Encoder and temperature signals leave a milling spindle by one socket with an M16x1.5 body, and this lid carries it over a wiring box in the steel rear face, keeps oil and moisture out, and must connect the socket's metal shell to earth. The box is centred 80 mm from the spindle's axis and measures 26 mm along the radius by 40 across, with 5 mm corners; a release cylinder of 60 mm radius stands on the same face, and everything must pass a bore of 101 mm radius. Under the lid lie a 1 mm rubber gasket, squeezed to 0.8, and a cable grommet at 63 mm radius, 9 degrees beside the box's middle, which the lid has to press down; with 300 spindles a year, it is opened only for service.

Earthing settles the finish. The lid is milled from 6061-T6, tumbled and left bare, because an anodised coat would insulate the socket from the screws that lead to the steel body.

The plate is 3 mm thick. A 2.5 mm spigot enters the box with 0.2 mm of play all round. It locates the lid and also lengthens the socket's thread to 5.5 mm, which is 3.7 turns where the plate alone would give two.

The grommet lies close to the cylinder, so the inner edge is hollowed to 60.4 mm radius. It passes the cylinder by 0.4 mm and still covers the grommet. The outer edge follows a radius of 98.5 mm, 2.5 mm inside the bore.

A width of 62 mm leaves 11 mm on either side of the box. That is room for one M4 screw on each side, 50 mm apart, with gasket all round it.

CAD program (OpenSCAD, mm):

```openscad
// Signal lid. Carries the signal socket. It is left bare, so that its screws earth the socket's shell.

$fn = 96;
eps = 0.01;

SOCKET_M16 = 16;
CYLINDER_R = 60;
BOX_R = 80;
BOX_L = 26;
BOX_W = 40;
BOX_CORNER = 5;
LID_R = 98.5;
LID_W = 62;
LID_T = 3;
LID_CORNER = 3;
LID_PITCH = 50;
LID_SPIGOT = 2.5;
LID_PLAY = 0.2;
LID_SCREW_D = 4.5;

// About the middle of the signal box; its hollow edge follows the cylinder at a gap.
module lid_outline(gap) {
    offset(r = LID_CORNER) offset(delta = -LID_CORNER)
        intersection() {
            translate([-BOX_R, 0])
                difference() {
                    circle(r = LID_R, $fn = 360);
                    circle(r = CYLINDER_R + gap, $fn = 360);
                }
            square([BOX_R, LID_W], center = true);
        }
}

module rounded_rectangle(length, width, r) {
    offset(r = r)
        square([length - 2 * r, width - 2 * r], center = true);
}

difference() {
    union() {
        linear_extrude(height = LID_T)
            lid_outline(2 * LID_PLAY);
        translate([0, 0, -LID_SPIGOT])
            linear_extrude(height = LID_SPIGOT + eps)
                rounded_rectangle(BOX_L - 2 * LID_PLAY, BOX_W - 2 * LID_PLAY, BOX_CORNER);
    }

    // screws
    for (a = [90, 270])
        rotate([0, 0, a])
            translate([LID_PITCH / 2, 0, -eps])
                cylinder(d = LID_SCREW_D, h = LID_T + 2 * eps);

    // socket
    translate([0, 0, -LID_SPIGOT - eps])
        cylinder(d = SOCKET_M16, h = LID_T + LID_SPIGOT + 2 * eps);
}
```
